Design the wheel that presses a rubber track on to the ground under a 200 kg field robot. It turns on a fixed 20 mm axle whose centre lies 45 mm above the track's running surface. Two sealed 6004 bearings (20 x 42 x 12) carry it, one at each side, with a spacer between their inner rings. Two rubber ribs on the track, 12 mm high with 42 mm between them, keep the wheel in line. The next wheel is 190 mm away.

Over a stone, one wheel may take 1,900 N. Expect mud, water and grit, at walking pace or less. We need 144 a year, and weight counts.

The axle height sets the radius at 45 mm. The ribs leave 42 mm, so the wheel is 40 mm wide, with 1 mm of play a side.

I turn it from 6061-T6 and anodise it against wet grit. It weighs about 0.55 kg; steel would be nearly three times that.

Each face has a bearing seat 12 mm deep, so the bearings end flush with the wheel. The seats are a press fit in the 42 mm bore, because the outer rings turn under the load and would creep in a loose seat. Between them the bore narrows to 36 mm. That leaves a 2 mm flat shoulder for the outer ring and keeps clear of the inner ring and the spacer, which is 40 - 2 x 12 = 16 mm long.

Corners have 1 mm chamfers: outside they spare the ribs, and at the seats they lead the bearings in.

CAD program (CadQuery, mm):

```python
"""Road wheel."""

import cadquery as cq

ROAD_R = 45
WHEEL_W, WHEEL_BORE = 40, 36
WHEEL_BEARING = (20, 42, 12)

radius = ROAD_R

seat, half = WHEEL_BEARING[1] / 2 - 0.01, WHEEL_W / 2

result = (
    cq.Workplane("XY")
    .circle(radius)
    .circle(WHEEL_BORE / 2)
    .extrude(half, both=True)
    .faces(">Z")
    .workplane(origin=(0, 0, 0))
    .circle(seat)
    .cutBlind(-WHEEL_BEARING[2])
    .faces("<Z")
    .workplane(origin=(0, 0, 0))
    .circle(seat)
    .cutBlind(-WHEEL_BEARING[2])
    .faces("<Z or >Z")
    .edges()
    .chamfer(1)
    .edges("%CIRCLE")
    .edges(cq.selectors.RadiusNthSelector(0))
    .chamfer(1)
)
```
